- What it does: takes a servo motor's torque into three planet gears.
- Datum: front end of the motor shaft, distances ahead of it.
- Motor shaft: steel, with a 2.5 mm hole, 9 mm deep, on its axis.
- Planets: 48 teeth, module 0.3, 20°, profile shift -0.4, 9 mm from the axis, lying 1.3 to 5.3 mm ahead. The fixed ring gear has 108 teeth, and the stage must reduce 10:1.
- The planet carrier turns 5.5 mm ahead and must not be touched.
- 0.16 N m in both directions, 500 rpm in normal use.
- From -60 to +200 °C, in grease.
- Yearly need: 200.

A 10:1 stage with a 108-tooth ring needs 108 / 9 = 12 teeth on the sun. At module 0.3 the tooth roots then lie on a 3.1 mm circle, too small to bore for a shaft. So the gear is cut on its own shank, which goes into the motor shaft.

Twelve teeth would be undercut without a shift of about 0.3. A shift of +0.4 clears that and matches the planets' -0.4, so the centre distance stays 9 mm. Each mesh carries 0.16 / 3 / 0.0018 = 30 N.

The toothed part is 5 mm long and stops 0.5 mm before the carrier. The shank is 2.52 mm by 8 mm, a press fit with no key. It is thinner than the tooth roots, so the hob runs out over it. Shear in it is 16 × 160 / (π × 2.52³) = 51 MPa. The piece is 420 stainless: turned, hobbed, hardened, and the shank ground.

The model, in build123d:

```python
"""Sun gear. Its front end is at z = 0 and its shank points to -z; the front end of the motor shaft is at z = -5."""

import math
from build123d import *

LEAD = 0.3  # chamfer on both ends of the teeth and on the shank's end
FINE = 0.3
SUN_Z = 12
SHIFT = 0.4
FINE_BACKLASH = 0.02
SUN_STEPS = [(FINE * (SUN_Z + 2 + 2 * SHIFT), 5, LEAD), (2.52, 8, LEAD)]  # the shank is 0.02 tight in the motor shaft


def polar(radius, angle):
    return radius * math.cos(math.radians(angle)), radius * math.sin(math.radians(angle))


def step_ends(steps):
    """z at the front of each step of a shaft, and at its rear end."""
    return [-sum(step[1] for step in steps[:k]) for k in range(len(steps) + 1)]


def shaft_points(steps):
    """Radius and z along a stepped shaft; a step's chamfer goes on those of its corners that stand out."""
    ends, points = step_ends(steps), []
    for k, (d, _, c) in enumerate(steps):
        before = steps[k - 1][0] if k else 0
        after = steps[k + 1][0] if k + 1 < len(steps) else 0
        points += [(d / 2 - c, ends[k]), (d / 2, ends[k] - c)] if c and d - before > 2 * c else [(d / 2, ends[k])]
        points += [(d / 2, ends[k + 1] + c), (d / 2 - c, ends[k + 1])] if c and d - after > 2 * c + 0.2 else [(d / 2, ends[k + 1])]
    return points


def shaft_section(steps):
    points = shaft_points(steps)
    with BuildSketch(Plane.XZ) as section:
        Polygon((0, 0), *points, (0, points[-1][1]), align=None)
    return section.sketch


def half_tooth(module, teeth, shift, thinner, radius):
    """Half the angle that an involute tooth of 20 degrees takes up at a radius."""
    pressure = math.radians(20)
    base = module * teeth / 2 * math.cos(pressure)
    there = math.acos(base / max(radius, base))
    thick = module * (math.pi / 2 + 2 * shift * math.tan(pressure)) - thinner
    return math.degrees(thick / (module * teeth) + math.tan(pressure) - pressure - math.tan(there) + there)


def gear_outline(module, teeth, shift, thinner, addendum=1.0, dedendum=1.25):
    """A spur gear with a tooth on +x."""
    pitch = module * teeth / 2
    tip, root = pitch + module * (addendum + shift), pitch - module * (dedendum - shift)
    foot = max(root, pitch * math.cos(math.radians(20)))
    radii = (foot, (foot + tip) / 2, tip)
    halves = [half_tooth(module, teeth, shift, thinner, r) for r in radii]
    with BuildSketch() as gear:
        with BuildLine():
            for k in range(teeth):
                a, step = 360 * k / teeth, 360 / teeth
                for side in (-1, 1):
                    ThreePointArc(*[polar(r, a + side * h) for r, h in zip(radii, halves)])
                    if foot > root:
                        Line(polar(root, a + side * halves[0]), polar(foot, a + side * halves[0]))
                ThreePointArc(polar(tip, a - halves[2]), polar(tip, a), polar(tip, a + halves[2]))
                ThreePointArc(polar(root, a + halves[0]), polar(root, a + step / 2), polar(root, a + step - halves[0]))
        make_face()
    return gear.sketch


with BuildPart() as sun:
    revolve(shaft_section(SUN_STEPS), Axis.Z)
    with BuildSketch():
        Circle(SUN_STEPS[0][0])
        add(gear_outline(FINE, SUN_Z, SHIFT, FINE_BACKLASH, addendum=1.05), mode=Mode.SUBTRACT)
    extrude(amount=-SUN_STEPS[0][1], mode=Mode.SUBTRACT)

result = sun.part
```
